A microscope eyepiece needs a body that slides into the viewing tube, holds the lower lens and guides a focusing ring with the upper lens. 4,000 a year, two per instrument.

Heights are from the end face of the viewing tube, positive toward the eye.

- Viewing tube: 30 mm bore, 36 mm deep, 35 mm outside. The eyepiece pulls out by hand, without rocking.
- Lower lens: 25 mm across, 2 mm edge, its flat face at -5. The field is limited to 22 mm below it.
- Focusing ring: M30 x 1 outside thread from 7.5 to 10.7 and a 38 mm flange whose underside is at 20, both in mid position. The neck between them is 28 mm across.
- The ring moves 3 mm each way and must stop positively at both ends, without coming out.
- No bright surfaces near the light; skin contact and ethanol.

Everything here is concentric, so the barrel is turned from 6061-T6 and anodised black all over. The fits are not masked, as bare metal at the lens seat and in the thread would shine beside the light; all sizes hold after anodising.

The spigot is 29.96 mm across and 20 mm long: 0.04 mm of play over that length slides freely and hardly rocks. Its 22 mm bore is the field stop, and the step above it, 25.06 mm across, seats the lens at -5.

The head is 41 mm across and 20 mm high. Its M30 x 1 thread starts at 4.4, just below the ring's lowest position of 4.5.

The lower stop is turned, the upper one is a screw. A recess of 38.2 mm has its floor at 17, so the flange lands after 3 mm. Upward, an M2.5 screw enters radially at 14.95; its lower side is at 13.7, exactly where the top of the ring's thread arrives after 3 mm. The screw goes in last, through a 5.5 mm wall, and keeps the ring captive.

CAD program (CadQuery, mm):

```python
"""Eyepiece barrel."""

import cadquery as cq

DIOPTER_TRAVEL = 3
DIOPTER_THREAD = (7.5, 10.7)
DIOPTER_STOP = (
    cq.Workplane("YZ", origin=(20.5 + 1, 0, DIOPTER_THREAD[1] + DIOPTER_TRAVEL + 1.25))
    .circle(2.5 / 2)
    .extrude(-(7.2 + 1))
)  # its screw meets the ring's thread

floor = 20 - DIOPTER_TRAVEL

result = (
    cq.Workplane("XZ")
    .polyline([
        (11, -20),
        (14.98 - 0.5, -20), (14.98, -20 + 0.5),
        (14.98, 0),
        (20.5 - 1, 0), (20.5, 1),
        (20.5, 20 - 0.5), (20.5 - 0.5, 20),
        (19.1, 20), (19.1, floor),
        (15, floor), (15, 2),
        (12.53, 2), (12.53, -5),
        (11, -5),
    ])
    .close()
    .revolve(360, (0, 0, 0), (0, 1, 0))
    .cut(DIOPTER_STOP)
)
```
